An air motor's stack of plates is held up in a glass-filled nylon housing by this part, which must keep about 400 N on it even if the nylon creeps a little. The datum is the underside of the lowest plate: the housing has an M55 x 1.5 thread from 0.5 mm above it to 8.5 mm below, a 34 mm bearing boss hangs 6.85 mm down in the middle, a 16 mm shaft collar passes through at up to 12,000 rpm, and a crank turns 9.3 mm below. It also has to support a 1 mm felt seal against the boss, and be tightened from below past the crank, which covers everything inside 20 mm radius and, over 150° on one side, up to 24 mm; 1,000 a year, in dust and oil mist.

The load is modest, and the shape is round with a fine thread. Free-cutting steel 11SMnPb30, turned and zinc plated, suits it.

- The ring is 8.7 mm high, which leaves 0.6 mm above the crank.
- Its thread gets a locking patch, because the motor shakes and 0.4 of a turn back would bring the ring down onto the spinning crank.
- A 34.3 mm bore clears the boss. A 1 mm lip at the bottom carries the felt in a gap of 0.85 mm, so the felt is lightly squeezed.
- The lip's 19 mm bore stays 1.5 mm clear of the shaft collar.
- The top face has a groove 1.5 mm deep for a 37 x 2 O-ring. The cord is squeezed by 0.5 mm, a quarter, and keeps pushing if the nylon gives way. The usual 70 Shore rubber would push with only 230 to 300 N, so the O-ring must be 90 Shore: about 700 N, and still over 400 N once the nylon has given way by 0.1 mm.
- Four 4 mm holes, 3 mm deep at 23 mm radius, take a pin spanner. With the crank's wide side turned over one hole, the pair square to it is free.

The part in FreeCAD (millimetres):

```python
"""Lock ring. z = 0 is its underside; its top face, at z = 8.7, bears on the underside of the lowest plate."""

import math

import FreeCAD as App
import Part
from FreeCAD import Vector

LOWER_BOSS_D = 34
LOCK_THREAD = 55
LOCK_H = 8.7
LOCK_LIP = 1
LOCK_LIP_BORE = 19
LOCK_HOLES, LOCK_HOLE_D, LOCK_HOLE_R, LOCK_HOLE_DEEP = 4, 4, 23, 3
LOCK_SEAL, LOCK_GROOVE_W, LOCK_GROOVE_DEEP = (37, 2), 2.65, 1.5  # about 700 N in 90 Shore rubber, which keeps the stack shut if the housing swells or creeps


def half_section(points):
    """The half section of a round piece, from its (radius, height) corners."""
    corners = [Vector(r, 0, z) for r, z in points]
    return Part.Face(Part.makePolygon(corners + corners[:1]))


LOCK_BORE_R, LOCK_GROOVE_R = LOWER_BOSS_D / 2 + 0.15, sum(LOCK_SEAL) / 2
LOCK_OUTSIDE = [(LOCK_THREAD / 2 - 1, LOCK_H), (LOCK_THREAD / 2, LOCK_H - 1), (LOCK_THREAD / 2, 1), (LOCK_THREAD / 2 - 1, 0)]
LOCK_INSIDE = [(LOCK_BORE_R + 0.3, LOCK_H), (LOCK_BORE_R, LOCK_H - 0.3), (LOCK_BORE_R, LOCK_LIP), (LOCK_LIP_BORE / 2, LOCK_LIP), (LOCK_LIP_BORE / 2, 0)]

ring = half_section(LOCK_OUTSIDE + LOCK_INSIDE[::-1]).revolve(Vector(0, 0, 0), Vector(0, 0, 1), 360)

groove_floor = Vector(0, 0, LOCK_H - LOCK_GROOVE_DEEP)
groove = Part.makeCylinder(LOCK_GROOVE_R + LOCK_GROOVE_W / 2, LOCK_GROOVE_DEEP, groove_floor).cut(
    Part.makeCylinder(LOCK_GROOVE_R - LOCK_GROOVE_W / 2, LOCK_GROOVE_DEEP, groove_floor)
)
ring = ring.cut(groove)

for i in range(LOCK_HOLES):  # holes for the pin spanner
    angle = 2 * math.pi * i / LOCK_HOLES
    centre = Vector(LOCK_HOLE_R * math.cos(angle), LOCK_HOLE_R * math.sin(angle), 0)
    ring = ring.cut(Part.makeCylinder(LOCK_HOLE_D / 2, LOCK_HOLE_DEEP, centre))

result = ring
Part.show(result)
```
